A breaker truck is driven 200 mm along a Tr20x4 steel screw by this nut, which sits in a cast block on the truck: a 32 mm bore, 40 long, with two M5 threads in the rear face, 21 to each side of the axis. Racking takes 1,200 N, but a forced crank can press the nut with 9 kN against its end stops, which are a 28 mm collar on the screw, level with the block's front face at one end of travel, and a flat steel bar that stands 209 behind the block's rear face when the truck is at that end. Guide rods of 16 mm pass 46 to each side; the screw is greased and turned by hand, and 1,500 nuts are needed a year.

A steel screw under hand load wants a bronze nut, so I turn this one from phosphor bronze and mill only the screw seats.

The stop bar stands 209 behind the block and the travel is 200, so the nut must stand out by 9 mm. That becomes a flange of 54 mm diameter, which also takes the two M5 screws. Their heads sink 5.5 mm into it, so the bar meets bronze and not the screws. The body ends level with the block's front face, where the collar meets it. At either stop the force goes from thread to nut to stop, and the M5 screws carry none of it.

About 25 mm of full thread gives six turns of some 113 mm² each. Even if only five of them carry, 9 kN is about 16 MPa on the flanks. The rest of the bore is opened to 22 mm. Both thread ends are chamfered past the root, so no thin first turn is left to break off.

The part in build123d (millimetres):

```python
"""Racking nut. Both ends of the thread are chamfered past its root.

z runs along the screw toward the block's front face, with z = 0 at its rear face; the M5 screws lie on x.
"""

from math import acos, radians, sin, tan
from build123d import *

FRONT = (1, 0, 0)
RIGHT = (0, 1, 0)
UP = (0, 0, 1)
DOWN = (0, 0, -1)
CLEAR = {3: 3.4, 4: 4.5, 5: 5.5, 6: 6.6, 8: 9, 10: 11, 12: 13.5}  # ISO 273, medium
RACK_D = 20
RACK_LEAD = 4
THREAD_TIP = 1.45
THREAD_GAP = 0.25
GUIDE_X = (238, 278)
NUT_D, NUT_FLANGE, NUT_SEAT, NUT_THREAD, NUT_CHAMFER, NUT_SCREW_Y = 32, 9, 3.5, 28, 2.5, 21


def at(point, way=UP, across=None):
    """A place with the piece's z along way and its x along across."""
    return Location(Plane(point, across or (RIGHT if way[0] else FRONT), way))


def outline(corners):
    """A face through corners (u, v) or (u, v, radius)."""
    if sum(a[0] * b[1] - a[1] * b[0] for a, b in zip(corners, corners[1:] + corners[:1])) < 0:
        corners = corners[::-1]
    points, runs, edges = [Vector(*c[:2]) for c in corners], [], []
    for k, (corner, here) in enumerate(zip(corners, points)):
        if len(corner) == 2:
            runs.append([here])
            continue
        back, on = (points[k - 1] - here).normalized(), (points[(k + 1) % len(points)] - here).normalized()
        half, r = acos(back.dot(on)) / 2, corner[2]
        runs.append([here + back * (r / tan(half)), here + (back + on).normalized() * (r / sin(half) - r), here + on * (r / tan(half))])
    for run, following in zip(runs, runs[1:] + runs[:1]):
        if len(run) == 3:
            edges.append(Edge.make_three_point_arc(*run))
        if (following[0] - run[-1]).length > 1e-6:
            edges.append(Edge.make_line(run[-1], following[0]))
    return Face(Wire(edges))


def turned(profile, mode=Mode.ADD):
    """Revolves (radius, height) corners about z."""
    revolve(Plane.XZ * outline(profile), Axis.Z, mode=mode)


def bosses(d, length, way, points, mode=Mode.ADD):
    with Locations(*[at(point, way) for point in points]):
        Cylinder(d / 2, length, align=(Align.CENTER, Align.CENTER, Align.MIN), mode=mode)


def holes(d, depth, way, points):
    bosses(d, depth, way, points, Mode.SUBTRACT)


def through(d, way, points, reach=300):
    """Holes that run both ways from their points."""
    holes(d, 2 * reach, way, [Vector(point) - Vector(way) * reach for point in points])


def both(half):
    return -half, half


def mirrored(half):
    """Corners on the side v > 0, and their twins."""
    return half + [(c[0], -c[1], *c[2:]) for c in half[::-1]]


def trapezoid_groove(floor, start, turns):
    """Cuts Tr20x4 to ISO 2904, right-handed: a groove with its floor at this radius, outside or inside the pitch circle."""
    pitch_r = (RACK_D - RACK_LEAD / 2) / 2
    mouth = 2 * pitch_r - floor
    half = THREAD_TIP / 2 + abs(mouth - floor) * tan(radians(15))
    section = Plane.XZ * outline(mirrored([(floor, THREAD_TIP / 2), (mouth, half)]))
    turn = Solid.sweep(section, Edge.make_helix(RACK_LEAD, RACK_LEAD, pitch_r), is_frenet=True)
    for first in (0, 1):
        add([Pos(0, 0, start + k * RACK_LEAD) * turn for k in range(first, turns, 2)], mode=Mode.SUBTRACT, clean=False)


threaded = True

length, r = GUIDE_X[1] - GUIDE_X[0], NUT_D / 2 - 0.02
minor, relief, start = (RACK_D - RACK_LEAD) / 2, RACK_D / 2 + 1, length - NUT_THREAD
with BuildPart() as nut:
    bore = [(minor + NUT_CHAMFER, length), (minor, length - NUT_CHAMFER), (minor, start), (relief, start + minor - relief), (relief, -NUT_FLANGE)]
    turned([(27, -NUT_FLANGE), (27, 0), (r, 0), (r, length - 1), (r - 1, length), *bore])
    through(CLEAR[5], UP, [(x, 0, 0) for x in both(NUT_SCREW_Y)])
    holes(9, NUT_FLANGE, DOWN, [(x, 0, -NUT_SEAT) for x in both(NUT_SCREW_Y)])
    if threaded:
        trapezoid_groove(RACK_D / 2 + THREAD_GAP, start - 1.5 * RACK_LEAD, NUT_THREAD // RACK_LEAD + 2)

result = nut.part
```
